A robot's track consists of rubber lugs on a roller chain. Each lug needs a stiff core that joins its tread to the chain and stops the chain from lifting off its guide. Heights are from the crawler's roll axis, widths from its midplane, on a straight run.

- Chain tabs: tops at height 35.1 mm, 3.4 mm holes at widths 13.35 and 27.65 mm.
- A skid, also at height 35.1 mm, supports the inner end out to width 9.3 mm.
- A fixed guide has its face at width 32.9 mm. A groove in it spans heights 8.4 to 11.4 mm, with its floor at width 28.8 mm. Its mouth is chamfered 1.2 mm at 45°.
- Lift: at most 0.5 mm.
- Round the sprocket, lugs stand 24° apart about height zero.
- The tread starts at width 4 mm and ends at radius 52 mm.
- Load: 55 N toward the axis.
- Dusty floors; 220 a year.

The core has to reach from the chain tabs, down past the guide and into its groove. One folded strip does that without a joint. At 220 pieces, laser cutting and bending 2 mm stainless sheet needs little tooling, and the sheet needs no coating.

The foot lies on both tabs and the skid. Its two M3 threads match the tab holes, with about three turns each. The leg stands 0.3 mm clear of the guide's face. Its end folds inward as a 2 mm thick hook that stops 0.3 mm from the groove's floor. The hook has 0.4 mm above it, but the 2 mm inside radius of its bend meets the inner edge of the groove's chamfer after 0.34 mm, which sets the lift.

The strip is 6 mm wide at the foot but narrows to 2.5 mm below height 13 mm. At the hook's lower face, height 9 mm, a 24° wedge is only 2 × 9 × tan 12° = 3.8 mm wide, so a full-width hook would hit its neighbours.

CAD program (CadQuery, mm):

```python
"""Lug support."""

from math import pi, sin
import cadquery as cq

RADIUS = 52
SLIT = 8
PITCH = 6.35
TEETH = 30
PITCH_R = PITCH / 2 / sin(pi / TEETH)
CHAIN_X = 20.5
TAB_HEIGHT = 4.75
TAB_HOLE = 7.15
LUG_W = 11
SUPPORT_T, SUPPORT_W, SUPPORT_TAPER_Z = 2, 6, 19
HOOK_X, HOOK_Z, HOOK_W = 29.1, 11, 2.5  # the support's leg ends in a hook that runs in the lug guide, and keeps the chain down on its own guide at any roll
FOOT_Z = PITCH_R + TAB_HEIGHT
LEG_X = 33.2  # 0.3 clear of the lug guide
LUG_SCREW_X, LUG_SCREW_D = (CHAIN_X - TAB_HOLE, CHAIN_X + TAB_HOLE), 3
THREAD_RELIEF_D = 3.6


def symmetric(half):
    """A closed outline from its half on the +x side."""
    return [*half, *[(-x, y) for x, y in reversed(half)]]


SUPPORT_EDGE = [(HOOK_W / 2, HOOK_Z + SUPPORT_T), (SUPPORT_W / 2, SUPPORT_TAPER_Z)]


def lug_taper(edge):
    """The lug seen from the flank: it narrows to its tip, so that neighbours can fan out round the sprocket."""
    return cq.Workplane("YZ").polyline(symmetric([*edge, (edge[-1][0], RADIUS + 1)])).close()


BEND_X = LEG_X - SUPPORT_T  # both bends are round about this x

support = (
    cq.Workplane("XZ")
    .moveTo(SLIT / 2, FOOT_Z)
    .lineTo(BEND_X, FOOT_Z)
    .tangentArcPoint((LEG_X, FOOT_Z - SUPPORT_T), relative=False)
    .lineTo(LEG_X, HOOK_Z + SUPPORT_T)
    .tangentArcPoint((BEND_X, HOOK_Z), relative=False)
    .lineTo(HOOK_X, HOOK_Z)
    .lineTo(HOOK_X, HOOK_Z - SUPPORT_T)
    .lineTo(BEND_X, HOOK_Z - SUPPORT_T)
    .tangentArcPoint((LEG_X + SUPPORT_T, HOOK_Z + SUPPORT_T), relative=False)
    .lineTo(LEG_X + SUPPORT_T, FOOT_Z - SUPPORT_T)
    .tangentArcPoint((BEND_X, FOOT_Z + SUPPORT_T), relative=False)
    .lineTo(SLIT / 2, FOOT_Z + SUPPORT_T)
    .close()
    .extrude(LUG_W, both=True)
    .intersect(lug_taper([(HOOK_W / 2, 0), *SUPPORT_EDGE]).extrude(RADIUS))
)

# the screw holes open from the underside of the foot
underside = cq.Workplane(cq.Plane(origin=(0, 0, FOOT_Z), xDir=(1, 0, 0), normal=(0, 0, -1)))
support = (
    support.copyWorkplane(underside)
    .pushPoints([(x, 0) for x in LUG_SCREW_X])
    .cskHole(LUG_SCREW_D, THREAD_RELIEF_D, 90)
)

result = support
```
